Between the breakers and the feeder's lugs, a panelboard's front needs a fixed, earthed piece that holds three cover strips while the lug cover above it is off. Taking x from the cabinet's middle, y toward the lugs from the breaker bay's end and z from the lug cover's underside, it rests on M6 seats at (-357, 22) and (152, 22), z = -6; a centre strip is riveted at x = -200 and 1, z = -68.5; two side strips rest at z = -72, hook under from outside as far as x = -379 and 286, slide 12 mm outward to come off, and screw on at (±440.5, -16), tops at z = -1.5. Live bars pass at x = -150 to -49 below z = -90.6 with 25.4 mm of air required, the cover's sunk screw seats need 9.8 mm radius at (-320, 22) and (189, 22), and a panel lifts out between x = -299 and 128 from y = 23.5, with two tongues that reach to y = 13.5 at x = -237 to -193 and 63 to 107; 2,000 a year.

Its supports lie at the top and the strips hang about 70 mm lower, so I bend 1.52 mm steel into an angle: a top 40 mm deep and a wall 73.5 mm high. The blank is laser-cut, given its sunk screw seats on the turret, then bent and powder coated, with the seats masked for earthing.

The two fixing screws sit 4.5 mm deep. Their 3.8 mm heads stay below the surface, so the lug cover lies flat over them and comes off alone.

Two ledges, 30 mm wide, are bent out of the wall for the side strips. Each hook overlaps its ledge by 8 mm, so the 12 mm slide frees it. Ears beyond the wall's ends take the strips' screws.

A notch 152.4 mm wide leaves 30 mm of air above the live bars. Over most of its length the top is cut back to an 11 mm lip, which clears the cover's screw seats and lets the panel lift out.

The part in OpenSCAD (millimetres):

```openscad
// Lug wall. Stays on the barrier brackets by two screws of its own, and holds the three strips while the lug cover is off.

$fn = 96;

GA16 = 1.52;
RELIEF = 0.5; // corner notches reach this far past a bend
RIVET_HOLE = 4.1;
COVER_HOLE = 8; // wide clearance for M6 screws that are placed across bends
DEAD_Z = 208;
WALL_X = 424; // half widths of the walls at the ends of the breaker bay, and over their ears
EAR_X = 454.5;
DEAD_SEAT = DEAD_Z - GA16;
POLE = 38.1;
POLES = 15;
BAY_Y = -120; // middle of the breaker bay, from the cabinet's middle
BAY_L = POLES * POLE + 1.5;
BAY_FAR = BAY_Y + BAY_L / 2;
WALL_Z = 133;
EAR_Z = 116;
STACK_NOTCH_Z = 146;
WALL_TOP_L = 40; // a wall's top, and where the lug wall's is cut back to a lip
WALL_LIP_L = 11;
WALL_LIP_X = [[-338, 131], [171, 360]];
WALL_SCREW_X = -37;
WALL_SINK = 4.5;
CENTRE_W = 245;
CENTRE_Z = 150;
STRIP_Z = 136;
WIDE_X = 238;
NARROW_X = -331;
STRIP_TAB = 20;
STRIP_RIVET = 12;
RIVET_INSET = 22;
EAR_INSET = 8;
LEDGE_X = [26, 56];
LEDGE_W = 14;
PUNCHED_RELIEF = 3;
STRIP_SCREW_X = 440.5;
STRIP_SCREW_Y = 16;
COVER_EAR_L = 30;
FACE_SCREW_Y = 188.5;
DIMPLE_D = 16.5;
FACE_SCREW_X = [-320, 189];
STACK_X = -99.5;
BAR_W = 101.6;
AIR_GAP = 25.4;
STACK_CLEAR = BAR_W / 2 + AIR_GAP; // earthed sheet keeps this far from the middle of the stack
WALL_SCREWS = [for (x = FACE_SCREW_X) [x + WALL_SCREW_X, FACE_SCREW_Y - BAY_FAR]];
EAR_SCREWS = [for (i = [-1, 1]) [i * STRIP_SCREW_X, -STRIP_SCREW_Y]];
STRIP_RIVETS = [for (i = [-1, 1]) [STACK_X + i * (CENTRE_W / 2 - RIVET_INSET), CENTRE_Z - STRIP_RIVET]];
eps = 0.01;

// From a flange's outer face to the end of its corner notch.
function setback(t) = 2 * t + RELIEF;

// Points on a quarter bend about [c, c], between two angles.
function arc(c, r, from, to) =
    let (n = $fn / 4)
    [for (i = [0:n]) let (a = from + (to - from) * i / n) [c + r * cos(a), c + r * sin(a)]];

// Level sheet with its top at z = 0; a cutter reaches past both faces by over.
module level_sheet(x0, x1, y0, y1, over = 0)
    translate([min(x0, x1), y0, -GA16 - over])
        cube([abs(x1 - x0), y1 - y0, GA16 + 2 * over]);

// Upright sheet with its front at y = 0; a cutter reaches past both faces by over.
module upright_sheet(x0, x1, z0, z1, over = 0)
    translate([x0, -over, z0])
        cube([x1 - x0, GA16 + 2 * over, z1 - z0]);

// Section of bent sheet, with the outer corner at the origin and flanges along +x and +y.
module bend(a, b, t = GA16)
    polygon(concat(
        [[a, t], [a, 0]],
        arc(2 * t, 2 * t, 270, 180),
        [[0, b], [t, b]],
        arc(2 * t, t, 180, 270)
    ));

// Extrudes a section of y and z along x.
module along_x(start, end)
    translate([start, 0, 0])
        rotate([90, 0, 90])
            linear_extrude(end - start)
                children();

// Cone of 45 degrees that narrows downwards from z = 0 to a screw head's seat.
module sink(depth)
    translate([0, 0, -depth])
        cylinder(h = depth + eps, r1 = DIMPLE_D / 2, r2 = DIMPLE_D / 2 + depth + eps);

// The wall that lies toward +y from the breaker bay, with its top at this level. It has two tabs for the centre strip's rivets, a notch round the bars
// and a ledge for each gutter strip; beyond its ends, two ears take the strips' screws.
module bay_wall(level) {
    notch = setback(GA16);
    wall = WALL_Z - level;
    ledge = STRIP_Z - GA16 - level;
    tab = CENTRE_W / 2 - EAR_INSET;
    ledges = [for (p = [[-1, NARROW_X], [1, WIDE_X]])
        let (a = p[1] + p[0] * LEDGE_X[0], b = p[1] + p[0] * LEDGE_X[1])
        [min(a, b), max(a, b)]];

    difference() {
        union() {
            level_sheet(-EAR_X, EAR_X, notch, WALL_TOP_L);
            along_x(-WALL_X, WALL_X)
                mirror([0, 1]) bend(2 * notch, -wall);
            for (i = [-1, 1])
                level_sheet(i * (WALL_X + PUNCHED_RELIEF), i * EAR_X, -COVER_EAR_L, 2 * notch);
            upright_sheet(STACK_X - tab, STACK_X + tab, CENTRE_Z - STRIP_TAB - level, wall + 1);
        }
        for (x = ledges)
            upright_sheet(x[0] - PUNCHED_RELIEF, x[1] + PUNCHED_RELIEF, wall - 1, ledge - GA16 + notch, eps);
        upright_sheet(STACK_X - STACK_CLEAR, STACK_X + STACK_CLEAR, EAR_Z - level, STACK_NOTCH_Z - level, eps);
        for (p = STRIP_RIVETS)
            translate([p[0], -eps, p[1] - level])
                rotate([-90, 0, 0])
                    cylinder(h = GA16 + 2 * eps, d = RIVET_HOLE);
    }
    for (x = ledges)
        along_x(x[0], x[1])
            translate([GA16, ledge - GA16])
                mirror([1, 0]) bend(LEDGE_W + GA16, GA16 - ledge / 2);
}

difference() {
    union() {
        bay_wall(DEAD_SEAT);
        for (p = WALL_SCREWS)
            translate([p[0], p[1], -GA16]) sink(WALL_SINK);
    }
    for (x = WALL_LIP_X)
        level_sheet(x[0], x[1], WALL_LIP_L, WALL_TOP_L + 1, eps);
    for (p = EAR_SCREWS)
        translate([p[0], p[1], -GA16 - eps])
            cylinder(h = GA16 + 2 * eps, d = COVER_HOLE);
    // Sunk seats for screw heads
    for (p = WALL_SCREWS)
        translate([p[0], p[1], 0]) {
            sink(WALL_SINK);
            translate([0, 0, -GA16 - WALL_SINK - eps])
                cylinder(h = GA16 + WALL_SINK + eps, d = COVER_HOLE);
        }
}
```
